Eighteen times a year we mount a small gearmotor beside the shaft that it drives, in a robot's coupling. Take the shaft's axis on the end face of its housing as the datum. The face is 32 mm square with M3 threads at (±12, ±12), and a 26 mm ball bearing stands 2 mm out of it; its outer ring must be held in against the shaft's end thrust of up to 2.3 kN. The motor lies on the housing's side, with its axis at (-40, 0). The opposite side, at x = 16, stands on the coupling's bearing ring, part of which runs on past the end face, under the plate's edge. The motor has a 22 mm pilot, 2 mm high, and four M3 threads on a 28 mm circle, on the diagonals. Two equal gears, 40 mm in pitch diameter, turn from 7 mm above the face outward. The motor weighs 0.53 kg and gives 5 N m at its peak.

What matters is the 40 mm between the gears' centres. The plate therefore locates on the bearing itself, in a 26 mm recess 2 mm deep, and takes the motor's pilot in a 22 mm bore. Both are milled in one set-up, so the machine sets their distance.

6061-T6 is strong enough. The bearing's 2.3 kN pulls each housing screw with about 0.6 kN, and shears the 4 mm of metal over its ring at 2,300 / (π x 26 x 4) = 7 MPa. The gears add 5 / 0.020 = 250 N sideways. At 6 mm thick the plate leaves 1 mm of air below the gears, so all eight screws are countersunk.

A 21 mm hole lets the shaft through and leaves a 2.5 mm lip, which holds the bearing's outer ring. The outline is a plain 71.8 x 32 mm rectangle with 3 mm corners. Level with the housing's side, at x = 16, its edge would have no gap to the coupling's bearing ring, and a plate that is 0.1 mm too long there would not go onto the bearing. That edge therefore stands back at x = 15.8, which gives 0.2 mm of air and still leaves 0.4 mm beside the countersinks. The motor screws' countersinks nick the rim of the pilot bore by 0.4 mm, but on the gear side, where the pilot does not reach.

The part in CadQuery (millimetres):

```python
"""Dock motor plate."""

import cadquery as cq

HOUSING = 32
BALL_D = 26
BALL_CLEAR = 21
DOCK_PILOT = 22
DOCK_CIRCLE = 28
PLATE_T = 6
PLATE_R = 3
PLATE_PILOT = 2
RING_GAP = 0.2  # from the plate's edge to the coupling's bearing ring
SPUR_MODULE = 1
PINION_TEETH = 40
DOCK_AT = (-SPUR_MODULE * PINION_TEETH, 0)  # the motor, from the driven shaft
DOCK_SCREWS = [(x, y) for x in (12, -12) for y in (12, -12)]
DOCK_HOLES = [(sx * DOCK_CIRCLE / 8**0.5, sy * DOCK_CIRCLE / 8**0.5) for sx in (1, -1) for sy in (1, -1)]
CLEARANCE = {2: 2.4, 3: 3.4, 4: 4.5, 5: 5.5}
SUNK_HEAD = {2: 4.48, 3: 6.72, 4: 8.96, 5: 11.2}  # ISO 10642

h, x = HOUSING / 2, DOCK_AT[0]
edge = h - RING_GAP
motor_screws = [(DOCK_AT[0] + dx, DOCK_AT[1] + dy) for dx, dy in DOCK_HOLES]

# It carries the gearmotor. It centres on the shaft's bearing and clamps it.
result = (
    cq.Workplane("XY")
    .polyline([(x - h, -h), (edge, -h), (edge, h), (x - h, h)])
    .close()
    .extrude(PLATE_T)
    .edges("|Z")
    .fillet(PLATE_R)
    .cut(cq.Workplane("XY").circle(BALL_D / 2).extrude(PLATE_PILOT))
    .faces(">Z")
    .workplane(origin=(0, 0, 0))
    .pushPoints([DOCK_AT])
    .hole(DOCK_PILOT)
    .pushPoints([(0, 0)])
    .hole(BALL_CLEAR)
    .pushPoints(DOCK_SCREWS + motor_screws)
    .cskHole(CLEARANCE[3], SUNK_HEAD[3], 90)
)
```
